Pressure cooker lid, 100,000 a year. Datum: the top of its middle, z = 0; two clamping jaws close along ±y.

- Pot rim: 232.8 mm across, top at -19.
- Jaws: 90° each, pressing down at -8.8 from 112 mm radius outward, webs at 123 mm. 3.2 kN each at 150 kPa.
- Removable silicone ring: 239.8 mm over its back, from -11.5 to -25.5. If all valves block, it must burst out sideways, clear of jaws and of the side handles at ±y.
- Drive: flat ground to 55 mm radius, with studs at (±25, ±13.5).
- Two M8 valves with 16 mm washers: 52 mm radius at 135°, 81 mm at 225°, both seated at z = 0.
- Lock pin at (-29, 0): 5 mm stem under a cone that rests where it is 5.5 mm wide. At rest over 20 mm² stays open; a 15 mm seal below closes it.

A flat 2.5 mm disc would see 1.24 × 0.15 × 116.4² / 2.5² = 400 MPa, so the lid gets its stiffness from shape. The flat middle falls gently to a lower band at -9, where the jaws press, and a skirt runs down to -28.

It is drawn from 2.5 mm 304, restruck and trimmed, then pierced so that the holes stay true. The skirt's edge is rolled in by 2.5 mm. That ledge holds the silicone ring and leaves 0.6 mm to the rim.

The outer valve stands on the slope, so it gets its own pressed flat at deck height. Both valve holes are 8.3 mm.

The lock pin's hole is a slot, 11 x 5.5 mm: the cone rests on its two sides while the ends stay open, and the 15 mm seal covers it all. A 24 x 6 mm window at 157° lets the ring burst out between the jaws.

The model, in FreeCAD:

```python
"""Lid. Hung in the two jaws at the safety valve's 1.4 bar, its band reaches 190 MPa and its skirt 165 MPa. The rolled-in edge carries the gasket."""

from math import cos, radians, sin, tan

import FreeCAD as App
import Part
from FreeCAD import Vector

LID_R = 122
BAND = -9
SKIRT = -28
LID_T, CURL_R = 2.5, 5
LID_LINE = [(0, 0), (62, 0, 40), (105, -5.3, 2 * LID_T), (107.5, BAND, LID_T), (LID_R, BAND, 2 * LID_T), (LID_R, SKIRT)]
BLOW_ANGLE, BLOW_Z, BLOW_L, BLOW_H = 157, -17.5, 24, 6  # the gasket's blow-out window
LOCK_X = -29
LOCK_D = 5
THREAD = 8
SAFETY_R = 52
SAFETY_ANGLE = 135
SAFETY_AT = (SAFETY_R * cos(radians(SAFETY_ANGLE)), SAFETY_R * sin(radians(SAFETY_ANGLE)))
VALVE_R, VALVE_ANGLE = 81, 225
VALVE_AT = (VALVE_R * cos(radians(VALVE_ANGLE)), VALVE_R * sin(radians(VALVE_ANGLE)))
Z_AXIS = Vector(0, 0, 1)


def outline(points):
    """A face through corners (x, y) or (x, y, radius)."""
    corners = [Vector(p[0], 0, p[1]) for p in points]
    edges = []
    at = corners[0]
    for i in range(1, len(points)):
        p = corners[i]
        if len(points[i]) > 2:
            r = points[i][2]
            a = (corners[i - 1] - p).normalize()
            b = (corners[(i + 1) % len(corners)] - p).normalize()
            half = a.getAngle(b) / 2
            middle = p + (a + b).normalize() * (r / sin(half) - r)
            start, end = p + a * (r / tan(half)), p + b * (r / tan(half))
            edges.append(Part.LineSegment(at, start).toShape())
            edges.append(Part.Arc(start, middle, end).toShape())
            at = end
        else:
            edges.append(Part.LineSegment(at, p).toShape())
            at = p
    edges.append(Part.LineSegment(at, corners[0]).toShape())
    return Part.Face(Part.Wire(edges))


def turned(points):
    """The solid of revolution about z of an outline in (r, z)."""
    return outline(points).revolve(Vector(0, 0, 0), Z_AXIS, 360)


def beside(line, t):
    """The line that runs t to the left of this one: the other face of a wall."""
    ways = [(Vector(*b[:2]) - Vector(*a[:2])).normalize() for a, b in zip(line, line[1:])]
    result = []
    for p, a, b in zip(line, ways[:1] + ways, ways + ways[-1:]):
        q = Vector(*p[:2]) + Vector(-a.y - b.y, a.x + b.x) * (t / (1 + a.dot(b)))
        result.append((q.x, q.y, *(r - t if a.cross(b).z > 0 else r + t for r in p[2:])))
    return result


def slot(length, width, height):
    """A slot along y, centred on the origin and standing on the XY plane."""
    x, y = width / 2, (length - width) / 2
    edges = [
        Part.LineSegment(Vector(x, -y, 0), Vector(x, y, 0)).toShape(),
        Part.Arc(Vector(x, y, 0), Vector(0, length / 2, 0), Vector(-x, y, 0)).toShape(),
        Part.LineSegment(Vector(-x, y, 0), Vector(-x, -y, 0)).toShape(),
        Part.Arc(Vector(-x, -y, 0), Vector(0, -length / 2, 0), Vector(x, -y, 0)).toShape(),
    ]
    return Part.Face(Part.Wire(edges)).extrude(Vector(0, 0, height))


LID_HOLES = [(VALVE_AT, THREAD + 0.3), (SAFETY_AT, THREAD + 0.3)]
PURGE_W, PURGE_L = LOCK_D + 0.5, 5.5  # with the lock pin down, the ends of its slot leave over 20 mm2 open


def lid_form(t):
    """All that lies t or more under the lid's top, down to the rolled-in edge, with a flat seat for the nozzle."""
    line = beside(LID_LINE, -t)
    form = turned(line[:-1] + [(line[-1][0], SKIRT + CURL_R), (0, SKIRT + CURL_R)])
    seat = turned(beside([(0, 0), (11, 0, 4), (19, -6.5)], -t) + [(0, -9)])
    return form.fuse(seat.translated(Vector(*VALVE_AT, 0)))


lid = lid_form(0).cut(lid_form(LID_T))

# the rolled-in edge
curl_in = CURL_R - LID_T
c45 = cos(radians(45))
curl_edges = [
    Part.Arc(Vector(curl_in, 0, 0), Vector(curl_in * c45, 0, -curl_in * c45), Vector(0, 0, -curl_in)).toShape(),
    Part.LineSegment(Vector(0, 0, -curl_in), Vector(0, 0, -CURL_R)).toShape(),
    Part.Arc(Vector(0, 0, -CURL_R), Vector(CURL_R * c45, 0, -CURL_R * c45), Vector(CURL_R, 0, 0)).toShape(),
    Part.LineSegment(Vector(CURL_R, 0, 0), Vector(curl_in, 0, 0)).toShape(),
]
curl = Part.Face(Part.Wire(curl_edges)).translated(Vector(LID_R - CURL_R, 0, SKIRT + CURL_R))
lid = lid.fuse(curl.revolve(Vector(0, 0, 0), Z_AXIS, 360))

window = slot(BLOW_L, BLOW_H, 2 * CURL_R)  # where the skirt bends least, and away from the handles
window = window.rotated(Vector(0, 0, 0), Vector(0, 1, 0), 90)
window = window.translated(Vector(LID_R - CURL_R, 0, BLOW_Z))
lid = lid.cut(window.rotated(Vector(0, 0, 0), Z_AXIS, BLOW_ANGLE))

for at, d in LID_HOLES:
    lid = lid.cut(Part.makeCylinder(d / 2, 2 * LID_T, Vector(*at, -2 * LID_T)))

purge = slot(PURGE_L + PURGE_W, PURGE_W, 2 * LID_T).translated(Vector(LOCK_X, 0, -2 * LID_T))
lid = lid.cut(purge)

result = lid.removeSplitter()
Part.show(result)
```
